- Four of these hold a tether anchor plate at a fixed height over an underwater vehicle's aluminium top plate.
- Distance between the two plates: 43 mm.
- An M6 screw passes through each, at the corners of a 60 x 30 mm rectangle.
- The tether pulls 1,000 N straight up, 11 mm behind the rear pair of screws, so the front pair is pressed down.
- Foam walls stand 9 mm from the screws' axes.
- The anchor must be earthed to the top plate through these pieces.
- Fresh and salt water, with zinc anodes on the top plate; 40 a year.

The pull lies outside the screws' rectangle, so the anchor tips. The front pair is pressed with 1,000 x 11 / 30 = 367 N, or 183 N on each spacer. The rear screws take the tension.

A plain turned sleeve is enough: 12 mm outside, 6.6 mm bore for M6, 43 mm long. Its wall is 2.7 mm. At the end faces, inside the 0.5 mm chamfers, 61 mm² bear, so the tipping adds 3 MPa to the screws' clamping. The outside stays 3 mm clear of the foam.

Aluminium 6061-T6 is the same metal as the plate under it, so the two make no galvanic pair. In salt water the anodes guard both; in fresh water zinc films over and does little, so the sleeves' ends are to be checked for pitting whenever the anodes are. The sleeve is anodised; for the earth path the contact faces have to stay bare.

The part in CadQuery (millimetres):

```python
"""Anchor spacer."""

import cadquery as cq

CLEAR = {2: 2.4, 3: 3.4, 4: 4.5, 5: 5.5, 6: 6.6, 8: 9, 10: 10.2}  # clearance holes
TOP_PLATE_Z, TOP_PLATE_T = 345, 6

TOP_Z = TOP_PLATE_Z + TOP_PLATE_T
ANCHOR_Z = 394
SPACER_D = 12

result = (
    cq.Workplane("XY")
    .circle(SPACER_D / 2)
    .extrude(ANCHOR_Z - TOP_Z)
    .faces("<Z or >Z")
    .edges()
    .chamfer(0.5)
    .cut(cq.Workplane("XY").circle(CLEAR[6] / 2).extrude(ANCHOR_Z - TOP_Z))
)
```
